- Yearly need: 100,000. Reduces 5:1 from the first gear of a small servo and drives the third at 3.5:1.
- Datum: axis of its fixed 1.5 mm steel pin; z = 0 at the top of the 4.2 mm post that holds the pin and carries the gear.
- Below z = -2.6 the post widens to a fixed hood, 6.5 mm across.
- Input: 10-tooth pinion, module 0.3, 20°, shift 0.4, centres 9.2 mm, z = -4.2 to -1.9. The first gear's wheel lies directly below z = -4.2.
- Output: 35-tooth wheel, module 0.4, 20°, centres 9.2 mm, z = 3.7 to 7.3.
- Between them, z = -1.9 to 3.7, a pinion of radius 3.74 turns on that same neighbouring axis.
- A fixed boss limits height at z = 7.6.
- Stall loads at 6 V, the highest supply: 7.7 N at the input teeth, 26 N at the output teeth; 630 rpm at most. Greased.

The input teeth sit lower than the post that carries the gear, so the gear has to be a bell: its wheel hangs round the hood and its bearing starts above the post.

The wheel has 50 teeth and a 1.7 mm face. The bell is 7.1 mm inside, clearing the hood by 0.3 mm all round, and 9.4 mm outside, clearing the neighbouring pinion by about 0.75 mm. From the bell's roof to the top the bore runs on 7.1 mm of pin with 0.03 mm of play, long enough to keep the overhanging wheel from tilting much.

The upper pinion has 10 teeth and is 4.0 mm tall, so it covers the next wheel's full face. There 26 N on 3.6 mm at module 0.4 is 18 MPa, or about 54 MPa with form and notch. Acetal bears that short of its 65 MPa yield. It is moulded in one piece, with three gates in dimples under the wheel. The first gear's wheel passes 0.3 mm below, so the gates must break off inside the dimples, which are 0.2 mm deep.

The part in CadQuery (millimetres):

```python
"""Second gear. Here z = 0 is the underside of its wheel, 3.9 mm below the top of the post."""

import math
import cadquery as cq


class Mesh:
    def __init__(self, module, pinion, wheel, centres, shift, addendum, backlash):
        self.module, self.pinion, self.wheel, self.centres = module, pinion, wheel, centres
        self.shift, self.addendum, self.backlash = shift, addendum, backlash


DRAFT = 0.5
LEAD_IN = 0.3
COVER_H, MIDDLE_H = 5.7, 20.6
SEAM_Z = COVER_H + MIDDLE_H
WALL = 1.2
INSIDE_R = 0.5
MESH_2 = Mesh(0.3, 10, 50, 9.2, 0.4, 0.95, (0, 0.05))
MESH_3 = Mesh(0.4, 10, 35, MESH_2.centres, 0.35, 0.9, (0.02, 0.02))
PRESSURE_ANGLE, ROOT_CLEARANCE = 20, 0.25  # the clearance is in modules
PIN_D = 1.5
GEAR_PLAY = 0.03
GEAR_BORE = PIN_D + GEAR_PLAY
END_FLOAT = 0.2
WHEEL_GAP = 0.3
EDGE_R = 0.3
SEAT_Z = 10.0
THRUST_TOP = 17.8
PIN_POST_TOP = 23.0
GEAR_1_FACE = 1.6
GEAR_1_RECESS_H = 0.6
GEAR_2_FACE, BELL_D, BELL_BORE, GEAR_2_NECK_D = 1.7, 9.4, 7.1, 5.2
WHEEL_FACE, PINION_OVER = 5.2, 0.1  # face of the wheel that the third gear's pinion drives, and by how much that pinion begins below it
GEAR_1_H = GEAR_1_FACE + GEAR_2_FACE + 2 * WHEEL_GAP
GEAR_3_PINION = PINION_OVER + WHEEL_FACE + WHEEL_GAP
GEAR_1_Z = COVER_H + THRUST_TOP - GEAR_1_RECESS_H
GEAR_2_Z = GEAR_1_Z + GEAR_1_FACE + WHEEL_GAP
GEAR_3_Z = GEAR_1_Z + GEAR_1_H
BELL_DEPTH = COVER_H + PIN_POST_TOP - GEAR_2_Z
GEAR_2_NECK_TOP = GEAR_3_Z + GEAR_3_PINION - WHEEL_GAP - GEAR_2_Z
GEAR_2_H = SEAM_Z + SEAT_Z - END_FLOAT - GEAR_2_Z
GATES = 3
DIMPLE_D = 1.5
DIMPLE_H = 0.2
GEAR_2_GATE_R = 4.8


def level(z):
    return cq.Workplane("XY", origin=(0, 0, z))


def edges_at(z, d):
    """Selects the edges at height z that lie within diameter d."""
    r = d / 2 + 0.05
    return cq.selectors.BoxSelector((-r, -r, z - 0.01), (r, r, z + 0.01), boundingbox=True)


def disc(z, d):
    return level(z).circle(d / 2)


def polar(radius, angle):
    return radius * math.cos(angle), radius * math.sin(angle)


def involute(angle):
    return math.tan(angle) - angle


def wheel_shift(mesh):
    """The profile shift that closes the mesh at its centres."""
    pressure, count = math.radians(PRESSURE_ANGLE), mesh.pinion + mesh.wheel
    working = math.acos(mesh.module * count / 2 * math.cos(pressure) / mesh.centres)
    return (involute(working) - involute(pressure)) * count / 2 / math.tan(pressure) - mesh.shift


def root_radius(mesh, count, shift):
    return mesh.module * (count / 2 + shift - mesh.addendum - ROOT_CLEARANCE)


def pinion_tip_r(mesh):
    return mesh.centres - root_radius(mesh, mesh.wheel, wheel_shift(mesh)) - mesh.module * ROOT_CLEARANCE


def wheel_tip_r(mesh):
    return mesh.centres - root_radius(mesh, mesh.pinion, mesh.shift) - mesh.module * ROOT_CLEARANCE


def teeth(z, mesh, count, shift, tip_r, backlash, turn):
    """Involute spur teeth; one full radius joins the two flanks of each gap. One tooth lies turn pitches from -y."""
    pressure, pitch = math.radians(PRESSURE_ANGLE), 2 * math.pi / count
    base_r, root_r = mesh.module * count / 2 * math.cos(pressure), root_radius(mesh, count, shift)
    half_tooth = (math.pi / 2 + 2 * shift * math.tan(pressure) - backlash / mesh.module) / count + involute(pressure)
    half_gap, fillet_r = pitch / 2 - half_tooth, mesh.module
    for _ in range(40):
        lean = math.acos(base_r / (root_r + fillet_r))
        fillet_r = base_r * (involute(lean) + half_gap)
    first, last = lean - half_gap, math.tan(math.acos(base_r / tip_r))
    rolls = [first + (last - first) * k / 5 for k in range(6)]
    flank = [(base_r * math.hypot(1, roll), half_tooth - roll + math.atan(roll)) for roll in rolls]
    start = -math.pi / 2 + turn * pitch
    outline = level(z).moveTo(*polar(flank[0][0], start - flank[0][1]))
    for k in range(count):
        middle = start + k * pitch
        rising, falling = ([polar(r, middle + side * half) for r, half in flank] for side in (-1, 1))
        outline = (
            outline.spline(rising[1:], includeCurrent=True)
            .threePointArc(polar(tip_r, middle), falling[-1])
            .spline(falling[-2::-1], includeCurrent=True)
            .threePointArc(polar(root_r, middle + pitch / 2), polar(flank[0][0], middle + pitch - flank[0][1]))
        )
    return outline.close()


def pinion_teeth(z, mesh):
    return teeth(z, mesh, mesh.pinion, mesh.shift, pinion_tip_r(mesh), mesh.backlash[0], mesh.pinion % 2 / 2)


def wheel_teeth(z, mesh):
    return teeth(z, mesh, mesh.wheel, wheel_shift(mesh), wheel_tip_r(mesh), mesh.backlash[1], 0.5)


bell_top = BELL_DEPTH + WALL
wheel = wheel_teeth(0, MESH_2).extrude(GEAR_2_FACE)
bell = disc(GEAR_2_FACE, BELL_D).extrude(bell_top - GEAR_2_FACE, taper=DRAFT).faces(">Z").edges().fillet(WALL)
neck = disc(bell_top, GEAR_2_NECK_D).extrude(GEAR_2_NECK_TOP - bell_top, taper=DRAFT)
pinion = pinion_teeth(GEAR_2_NECK_TOP, MESH_3).extrude(GEAR_2_H - GEAR_2_NECK_TOP)

# A drafted hollow with a rounded floor
pocket = disc(0, BELL_BORE).extrude(BELL_DEPTH, taper=DRAFT).faces(">Z").edges().fillet(EDGE_R)
bore = disc(0, GEAR_BORE).extrude(GEAR_2_H)
lead_in = disc(BELL_DEPTH, GEAR_BORE + 2 * LEAD_IN).extrude(LEAD_IN, taper=45)
# The hollows round the gear's gates
dimples = level(0).polarArray(GEAR_2_GATE_R, 90, 360, GATES).circle(DIMPLE_D / 2).extrude(DIMPLE_H, taper=20)

result = (
    bell.union(neck)
    .edges(edges_at(bell_top, GEAR_2_NECK_D)).fillet(INSIDE_R)
    .union(wheel)
    .edges(edges_at(GEAR_2_FACE, BELL_D)).fillet(INSIDE_R)
    .union(pinion)
    .cut(pocket)
    .cut(bore)
    .cut(lead_in)
    .cut(dimples)
)
```
